Design the shaft that carries and drives one omni wheel of a small robot. Positions are along the axle, in mm from the robot's centre.

- Two bronze bushes, 3 mm bore: 7.7 to 10.7, and 16.8 to 19.8.
- A plastic gear is moulded on to the shaft between them, 10.9 to 15.75.
- Wheel hub: a round bore of 2.88 mm from 20.1 to 22.6, to be a press fit, then a hexagonal one, 2.54 mm across flats, to 25.9.
- Wheel cap: an M2 nut thread that stops on a step of the shaft at 25.9, tightened with 0.25 N m. It is closed at 29.6.
- Nothing may reach further in than 7.2.

The gear passes on 20 mN m at stall. At worst a hand puts 100 N on the wheel's outer row of rollers, at 28.25. 60,000 a year.

Bending decides this part. The outer rollers press 28.25 − 19.8 = 8.45 mm beyond the bush. On a 2.96 mm shaft that gives 845 N mm / 2.55 mm³ = 330 MPa. Hardened boron steel bears about three times as much. The shaft therefore stays round and full as far as 22.6 mm, and only then becomes a 2.5 mm hexagon that slips into the hub.

At 60,000 a year, cold forming from wire suits it: steps and hexagons are pressed, grooves and thread rolled. The bearing journals are ground after hardening.

A hexagonal collar, 4 mm across flats, turns the moulded gear, and a groove of 2.6 mm keeps it from sliding. The collar stands 0.1 mm proud of the gear, so steel and not plastic runs against the inner bush. A relief at the step lets the cap's thread seat fully. An M2 nut's thread may be as narrow as 1.57 mm inside, and the shaft's own thread measures 1.51 mm at its root, so a relief of 1.6 mm would be 0.03 mm too thick for the narrowest nut and could hold the cap off the step. At 1.4 mm it clears both. The steel allows it: 0.25 N m / (0.2 × 2 mm) pulls with about 625 N, or 410 MPa on 1.54 mm², and with half the torque as twist that makes about 570 MPa.

CAD program (CadQuery, mm):

```python
"""Output shaft. A hexagon collar takes the gear's torque, a hexagon end drives the hub, and the cap screws on the M2 tip.
It stays round well into the hub: 100 N on one wheel bends it with 330 MPa, a third of what the hardened steel bears."""

import cadquery as cq

CAP_FOOT = 25.9
HEX_FOOT = 22.6
PARTING = 17.2
OUTPUT_WHEEL = (-6.3, -4.5)
SHAFT_D, SHAFT_HEX, HEX_LEAD, COLLAR_HEX, COLLAR_L = 2.96, 2.5, 0.5, 4, 1.2
SHAFT_FOOT = 7.9
SHAFT_TIP = 29
THREAD_D = 2
SHAFT_GROOVES = (2.6, 13, 14), (1.4, CAP_FOOT, CAP_FOOT + 0.5)  # diameter, from and to: the output gear's anchor and the thread's relief, thinner than its root


def turned(*points):
    """A profile of (radius, height) revolved about the z axis."""
    return cq.Workplane("XZ").polyline(points).close().revolve(360, (0, 0, 0), (0, 1, 0))


def hexagon(across_flats, z):
    return (
        cq.Workplane("XY", origin=(0, 0, z))
        .transformed(rotate=(0, 0, 30))
        .polygon(6, across_flats, circumscribed=True)
    )


COLLAR_Z = PARTING + OUTPUT_WHEEL[0] - 0.1

r, thread_r = SHAFT_D / 2, THREAD_D / 2
shaft = (
    turned((0, SHAFT_FOOT), (r - 0.2, SHAFT_FOOT), (r, SHAFT_FOOT + 0.2), (r, HEX_FOOT), (thread_r, HEX_FOOT),
           (thread_r, SHAFT_TIP - 0.3), (thread_r - 0.3, SHAFT_TIP), (0, SHAFT_TIP))
    .union(hexagon(COLLAR_HEX, COLLAR_Z).extrude(COLLAR_L))
    .union(hexagon(SHAFT_HEX, HEX_FOOT).extrude(CAP_FOOT - HEX_FOOT))
    .cut(turned((r, CAP_FOOT - HEX_LEAD), (r, CAP_FOOT), (r - 0.3, CAP_FOOT)))
)
for d, start, end in SHAFT_GROOVES:
    shaft = shaft.cut(turned((d / 2, start), (SHAFT_D, start), (SHAFT_D, end), (d / 2, end)))

result = shaft
```
